Job: hold the connectors where a motion platform's cables plug in, so that they can be wired on the bench and fitted as one unit.

Datum: the floor, and the machine's centre line.
- The panel goes against the vertical edge of a steel plate that spans heights 40 to 50 mm. The edge has M4 threads at height 45, at the centre and 120 mm to each side. The base is painted, but this edge is left bare where the panel bears on it.
- Two base tubes leave 280 mm between them, centred.
- Six round sockets, M20 x 1, each have a 24 mm flange in front. Behind are a nut of 23 mm across flats and a body 30 mm deep.
- One M5 earth stud must bond the panel, the sockets' shells and the base.

Plugging puts about 100 N on a socket. The floor is cleaned wet. 100 a year.

Everything has to fit between the floor and the plate's edge, and the metal itself must conduct. I cut the panel from 4 mm S235 by laser and zinc plate it, because paint would insulate the sockets and the stud.

It is 276 mm wide, which leaves 2 mm to each tube, and reaches from 3.5 to 49.5 mm above the floor. The sockets sit in 20.3 mm holes at height 20, so the corners of their nuts end 6.7 mm below the plate. At 40 mm pitch there are 16 mm between flanges for fingers.

Three 4.5 mm holes match the threads in the edge. The M5 earth thread is cut straight into the panel, 123 mm from the centre, where 4 mm gives it five turns. A push of 100 N, 25 mm below the screws, bends an 80 mm width by only 12 MPa.

The model, in CadQuery:

```python
"""Socket panel, drawn lying flat: x runs from the machine's centre line, y is the height above the floor, and z = 0 is the front face."""

import cadquery as cq

CLEAR = {3: 3.4, 4: 4.5, 5: 5.5, 6: 6.6, 8: 9, 10: 11, 12: 14, 14: 15}
BASE_TUBE = 40
PAD_T = 10
PANEL_W, PANEL_H, PANEL_T, PANEL_TOP = 276, 46, 4, 49.5  # wired on the bench, then screwed to the steel plate's edge
PANEL_SCREWS = [(x, BASE_TUBE + PAD_T / 2) for x in (-120, 0, 120)]
SOCKET_D = 20
SOCKET_Z = 20
SOCKET_XS = [(-100, -60), (60, 100), (-20, 20)]  # motor and signal socket of each leg
EARTH_X = 123

PANEL_SOCKETS = [(x, SOCKET_Z) for pair in SOCKET_XS for x in pair]

result = (
    cq.Workplane("XY")
    .moveTo(0, PANEL_TOP - PANEL_H / 2)
    .rect(PANEL_W, PANEL_H)
    .extrude(PANEL_T)
    .faces(">Z")
    .workplane(origin=(0, 0, PANEL_T))
    .pushPoints(PANEL_SOCKETS)
    .hole(SOCKET_D + 0.3)
    .pushPoints(PANEL_SCREWS)
    .hole(CLEAR[4])
    .pushPoints([(EARTH_X, SOCKET_Z)])
    .hole(5)
)
```
